Design the carrier plate of a robot's suction gripper. Datum is the plate's centre, with X along the gripper.

Below it hang two slotted beams, 40 mm wide and 80 mm high, along Y = ±50. Their upper slots take M8 nuts anywhere along X. Above it an aluminium tube of 114.3 mm is welded on at the centre. A valve box at X −180 and an ejector at X 165 stand on top. Each has two M8 threads in its underside, 90 mm apart along X.

Higher up, eleven screws and a pin share a 160 mm circle in steps of 30°. The screws must be reached from below with a straight driver before the beams go on.

An emergency stop can load one end of the beams, 640 mm out, with 1 kN. Weight costs payload. 1,000 a year.

A flat plate can carry all these neighbours, so the deck is cut from 15 mm aluminium 6061-T6, which welds to the tube.

Most of it is a strip 550 mm long and 140 mm wide, just covering the beams. It widens to 204 mm in the middle, because twelve 20 mm driver holes lie there on the 160 mm circle and still need 12 mm of metal outside them.

Eight 9 mm holes at X ±100 and ±255 take the beam screws. The 80 mm high beams are far stiffer than the deck, whose ends give way, so the inner pairs, 200 mm apart, carry nearly all of a load on the beams' end. 1 kN at 640 mm pulls on the nearer inner pair with about (640 + 100) / 200 = 3.7 kN. That is 1.85 kN a screw, or about 50 MPa in an M8, which is little.

Four more 9 mm holes on the centre line hold the valve box and ejector. Their screws come from below, through the gap between the beams. The middle has an 80 mm hole. Outline corners are rounded and edges broken.

CAD program (FreeCAD, mm):

```python
"""Adapter deck. The origin is at the centre of its underside, with Z up."""

import math
import FreeCAD as App
import Part
from FreeCAD import Vector

CLEAR = {3: 3.4, 4: 4.5, 5: 5.5, 6: 6.6, 8: 9, 10: 11, 12: 13.5, 16: 17.5, 20: 22, 24: 30}


def polar(r, angle):
    return r * math.cos(math.radians(angle)), r * math.sin(math.radians(angle))


def ring(circle, angles):
    """Places on a bolt circle at these angles."""
    return [Vector(*polar(circle / 2, a), 0) for a in angles]


def spots(at, points):
    return [at + Vector(x, y, 0) for x, y in points]


def corners(x, y):
    return [(x, y), (-x, y), (-x, -y), (x, -y)]


def outline(points):
    """A face in XY through (x, y, corner radius)."""
    flat, ends, edges = [Vector(x, y, 0) for x, y, r in points], [], []
    for k, (x, y, r) in enumerate(points):
        here = flat[k]
        back = (flat[k - 1] - here).normalize()
        ahead = (flat[(k + 1) % len(flat)] - here).normalize()
        half = back.getAngle(ahead) / 2
        leg = r / math.tan(half)
        middle = here + (back + ahead).normalize() * (r / math.sin(half) - r)
        ends.append((here + back * leg, middle, here + ahead * leg))
    for (a, middle, b), (following, _, _) in zip(ends, ends[1:] + ends[:1]):
        edges.append(Part.Arc(a, middle, b).toShape())
        edges.append(Part.LineSegment(b, following).toShape())
    return Part.Face(Part.Wire(edges))


def through(places, d):
    """Cylinders that cut right through the deck at these places."""
    return [Part.makeCylinder(d / 2, DECK_THICK + 2, at - Vector(0, 0, 1)) for at in places]


HERE = Vector(0, 0, 0)
FLANGE_CIRCLE = 160
DECK_THICK = 15
BEAM_APART = 100
DECK_SCREWS = [*corners(100, BEAM_APART / 2), *corners(255, BEAM_APART / 2)]
VALVE_BOX, EJECTOR, UNIT_SCREWS = Vector(-180, 0, 0), Vector(165, 0, 0), [(-45, 0), (45, 0)]
DECK_CUTS = through(spots(HERE, DECK_SCREWS) + spots(VALVE_BOX, UNIT_SCREWS) + spots(EJECTOR, UNIT_SCREWS), CLEAR[8])

half = [(275, 70, 10), (130, 70, 20), (75, 102, 20), (-75, 102, 20), (-130, 70, 20), (-275, 70, 10)]
deck = outline(half + [(-x, -y, r) for x, y, r in half]).extrude(Vector(0, 0, DECK_THICK))
deck = deck.cut(through([HERE], 80))
deck = deck.cut(through(ring(FLANGE_CIRCLE, range(0, 360, 30)), 20))  # a driver reaches the flange screws
deck = deck.cut(DECK_CUTS)

result = deck
Part.show(result)
```
